Three small air valves hang under a manifold in the moving head of our placing machine. I need the piece that carries this manifold from the head's back plate.

Take the middle of the plate's front face, level with its top edge, as datum: x right, y back, z up, in mm.

- Back plate: top edge at z 0, from y 0 to 8, M3 threads at x ±11, y 4.
- Manifold: top also at z 0, from y -44.5 to -25.5 and x ±27, M3 threads at x ±11, y -38.
- The head cover's inner roof is at z 4, and nothing may touch it.

Manifold, valves and fittings weigh about 0.1 kg, their middle some 20 below the datum. When the head runs into its end stop they jolt sideways with some 20 N. Tubes and leads fill the space below, between plate and manifold. 300 a year, indoors.

Both neighbours end at the same height, so a flat plate laid across them does the job without a bend. It leaves the space below to the tubes.

The roof sets the thickness. Of the 4 mm above the joint, an M3 button head takes 1.65. A 2 mm plate leaves 0.35 mm; one of 2.5 mm would touch.

Strength is no issue. The plate is 52 mm wide, and 20 N acting sideways 20 mm below it twists it: 400 N mm over 52 x 2² / 3 mm³ gives 6 MPa. Bending in its own plane adds less than 1 MPa.

It is 50 mm deep, from the back plate's rear face to 4 mm past the front screws. Four 3.4 mm holes take the screws, and the corners are rounded to 2 mm. Laser-cut 5052 sheet needs no further work and keeps the moving head light: the plate weighs 14 g.

The part in CadQuery (millimetres):

```python
"""Valve shelf. The origin lies 196 mm below the brief's datum; x and y are the same."""

import cadquery as cq

SIDES = (-1, 1)
CLEARANCE = {2: 2.4, 2.5: 2.9, 3: 3.4, 4: 4.5, 5: 5.5}
HEAD_PLATE_T = 8
HEAD_PLATE_H1 = 196
MANIFOLD_Y = -35
VALVE_SHELF_T = 2
VALVE_SHELF_SCREWS = [(s * 11, y) for s in SIDES for y in (HEAD_PLATE_T / 2, MANIFOLD_Y - 3)]


def make_valve_shelf():
    return (
        cq.Workplane("XY", origin=(0, MANIFOLD_Y - 7, HEAD_PLATE_H1))
        .box(52, HEAD_PLATE_T - (MANIFOLD_Y - 7), VALVE_SHELF_T, centered=(True, False, False))
        .edges("|Z")
        .fillet(2)
        .faces(">Z")
        .workplane(origin=(0, 0, 0))
        .pushPoints(VALVE_SHELF_SCREWS)
        .hole(CLEARANCE[3])
    )


result = make_valve_shelf()
```
